Design the winding of an AC magnet that pulls a hydraulic valve's spool and may stay on all day.

- Supply: 220 V, 50 Hz
- The iron core has 238 mm² and should peak at about 1.6 T
- With the magnet closed, the iron needs about 460 ampere-turns
- Bobbin: barrel 24.1 mm in diameter, flanges 36 mm in diameter and 34.6 mm apart at the barrel
- The yoke's legs pass 17.5 mm from the axis; keep at least 1.2 mm of insulation to them
- Both ends of the wire go to flat terminals, whose outer faces stand 9.4 mm either side of the middle plane, 26 to 28.5 mm above the axis, where they cross over one flange; a groove 0.5 mm wide in that flange's inner face leads to each
- The coil is later moulded into resin under pressure
- 100,000 a year, machine-wound

Voltage and flux fix the turns: 220 / (4.44 × 50 × 0.38 mWb) gives about 2,600, and I take 2,620. The closed magnet then draws 460 / 2,620 = 0.175 A.

Enamelled copper wire of 0.2 mm carries that at 5.6 A/mm². The mean turn is 89 mm, so the wire is about 232 m long and has roughly 130 Ω when cold. That makes 4 W of copper loss while holding, and about 5 W once the copper has reached 100 °C.

The turns fill the bobbin from 24.1 to 32.4 mm in diameter. Copper takes 57% of that space, which a machine can wind at speed without laying every turn exactly. The outside stays 1.3 mm from the yoke's legs, enough for tape and resin.

A single 0.2 mm wire could break when the resin flows in. Each end is therefore twisted three-fold into a tail of about 2.155 × 0.22 = 0.47 mm, enamel included, which has three times the copper to take the pull and fits the flange's 0.5 mm groove. Five-fold would be stronger still, but makes 0.6 mm: 0.1 mm too thick for the groove, so that the tails would stand proud among the turns. The tails rise along the flange, one on each side, and lie against the terminals' outer faces for soldering.

CAD program (build123d, mm):

```python
"""Winding. Its axis is x, with z toward the terminals; x = 0 is the valve body's end face, 5.2 mm outside the bobbin."""

from build123d import *

POLE_FLANGE_T = 2.5
YOKE_AT = POLE_FLANGE_T
YOKE_L = 42.2
YOKE_BUILD = 2.7
BOBBIN_AT, BOBBIN_L = YOKE_AT + YOKE_BUILD, YOKE_L - 2 * YOKE_BUILD
BOBBIN_D, BARREL_D, FLANGE_T, FLANGE_ROOT_T = 36, 24.1, 1, 1.1
WINDING_D = 32.4
TAIL_D, TAIL_FEET = 0.5, (8, 11.5)  # start and finish of the wire, twisted three-fold to 0.47 to fit the flange's grooves
BLADE_T = 0.8
BLADE_PITCH = 18
BLADE_ARM_TOP = 28.5
UP = (Align.CENTER, Align.CENTER, Align.MIN)


def between_flanges(bore, outside):
    """A ring that fills the bobbin from flange to flange."""
    with BuildPart() as ring:
        with BuildSketch():
            low, high = [FLANGE_ROOT_T - (FLANGE_ROOT_T - FLANGE_T) * (d - BARREL_D) / (BOBBIN_D - BARREL_D) for d in (bore, outside)]
            Polygon((BOBBIN_AT + low, bore / 2), (BOBBIN_AT + BOBBIN_L - low, bore / 2),
                    (BOBBIN_AT + BOBBIN_L - high, outside / 2), (BOBBIN_AT + high, outside / 2), align=None)
        revolve(axis=Axis.X)
    return ring.part


def tails():
    """The wire's ends rise to the blades in grooves of the flange; they are drawn square"""
    with BuildPart() as ends:
        for side, foot in zip((-1, 1), TAIL_FEET):
            with Locations((BOBBIN_AT + FLANGE_ROOT_T - TAIL_D / 2, side * (BLADE_PITCH + BLADE_T + TAIL_D) / 2, foot)):
                Box(TAIL_D, TAIL_D, BLADE_ARM_TOP - foot, align=UP)
    return ends.part


with BuildPart() as winding:
    add([between_flanges(BARREL_D, WINDING_D), tails()])

result = winding.part
```
